The last wheel of a steering servo turns the brass output shaft and also carries the pin that limits its travel. Stall torque is 2.94 N·m in both directions.

Datum: the shoulder on the shaft. Above it the shaft is Ø11.04; below it is a neck of Ø9.4 with two flats 8.2 apart. The wheel goes on from below. The driving pinion is hardened, 14 teeth, module 0.6, 20°, shift +0.3, 16.8 mm from the shaft's axis, and its teeth reach from −2.1 to +3.4 mm. A Ø3 × 8 grooved pin must stand upright 9.2 mm from the axis, on the centre line parallel to the flats, with its top at +6.6, where it meets fixed stops that start at +3.6. If the wheel ever turns on the shaft, steering is lost. It runs in grease; we build 10,000 servos a year.

Two loads meet here: 233 N on the teeth, from 2.94 / 0.0126, and 320 N on the stop pin, from 2.94 / 0.0092. The tooth flanks see about 1,290 MPa, so the wheel is 16MnCr5, case-hardened.

It has 42 teeth with a shift of −0.3 and is 5 mm wide, all of it inside the pinion's length. The bore is stepped at the shaft's shoulder. Its upper 3 mm are Ø11.00, ground last, and the press on the shaft's 11.04 carries the torque. The lower 2 mm are broached with flats 8.3 apart; they have 0.1 mm of play, so they don't disturb the press fit but catch the wheel if it slips.

The pin's hole goes right through, and the pin sits 4.4 mm deep in it. At a radius of 9.2 mm the hole leaves 2.2 mm of steel to the bore and about 1 mm to the tooth roots.

The model, in CadQuery:

```python
"""Output gear. The origin is on its axis, in its lower face; the shaft's shoulder is at z = 2."""

import math
import cadquery as cq

STAGE_4 = (0.6, 14, 42, 0.3)
BACKLASH, PRESSURE_ANGLE = 0.03, 20
TOPPING_SHIFT = 0.35  # teeth that are shifted further are topped, so that their hardened tips keep a land of 0.45 module
BORE_BREAK = 0.2
OUTPUT_W = 5
SEAT_4 = 11
NECK_D, NECK_FLATS, FLATS_L, FLATS_PLAY = 9.4, 8.2, 2, 0.1
STOP_PIN_D = 3
STOP_PIN_R = 9.2


def wheel_of(stage):
    return stage[0], stage[2], -stage[3]


def tip_d(module, teeth, shift):
    return module * (teeth + 2 + 2 * min(shift, TOPPING_SHIFT))


def teeth_outline(module, teeth, shift):
    """Involute spur teeth, with a tooth on +X."""
    alpha, pitch_r = math.radians(PRESSURE_ANGLE), module * teeth / 2
    base_r, root_r, tip_r = pitch_r * math.cos(alpha), pitch_r - module * (1.25 - shift), tip_d(module, teeth, shift) / 2
    thickness = module * (math.pi / 2 + 2 * shift * math.tan(alpha)) - BACKLASH
    start_r, step = max(base_r, root_r), 2 * math.pi / teeth
    middle_r = (start_r + tip_r) / 2

    def polar(r, turn):
        return r * math.cos(turn), r * math.sin(turn)

    def flank(r, k, side):
        roll = math.acos(min(base_r / r, 1))
        turn = k * step + side * (thickness / (2 * pitch_r) + math.tan(alpha) - alpha - math.tan(roll) + roll)
        return polar(r, turn)

    outline = cq.Workplane("XY").moveTo(*flank(root_r, 0, -1))
    for k in range(teeth):
        if start_r > root_r:
            outline = outline.lineTo(*flank(start_r, k, -1))
        outline = (
            outline.threePointArc(flank(middle_r, k, -1), flank(tip_r, k, -1))
            .threePointArc(polar(tip_r, k * step), flank(tip_r, k, 1))
            .threePointArc(flank(middle_r, k, 1), flank(start_r, k, 1))
        )
        if start_r > root_r:
            outline = outline.lineTo(*flank(root_r, k, 1))
        outline = outline.threePointArc(polar(root_r, (k + 0.5) * step), flank(root_r, k + 1, -1))
    return outline.close()


def flatted(d, flats, length):
    """A round with two flats, which lie along X."""
    return (
        cq.Workplane("XY")
        .circle(d / 2)
        .extrude(length)
        .intersect(cq.Workplane("XY").rect(2 * d, flats).extrude(length))
    )


result = (
    teeth_outline(*wheel_of(STAGE_4))
    .extrude(OUTPUT_W)
    .cut(flatted(NECK_D + FLATS_PLAY, NECK_FLATS + FLATS_PLAY, OUTPUT_W))
    .faces(">Z")
    .workplane(origin=(0, 0, OUTPUT_W))
    .cskHole(SEAT_4, SEAT_4 + 2 * BORE_BREAK, 90, depth=OUTPUT_W - FLATS_L)
    .pushPoints([(-STOP_PIN_R, 0)])
    .cskHole(STOP_PIN_D, STOP_PIN_D + 2 * BORE_BREAK, 90)
)
```
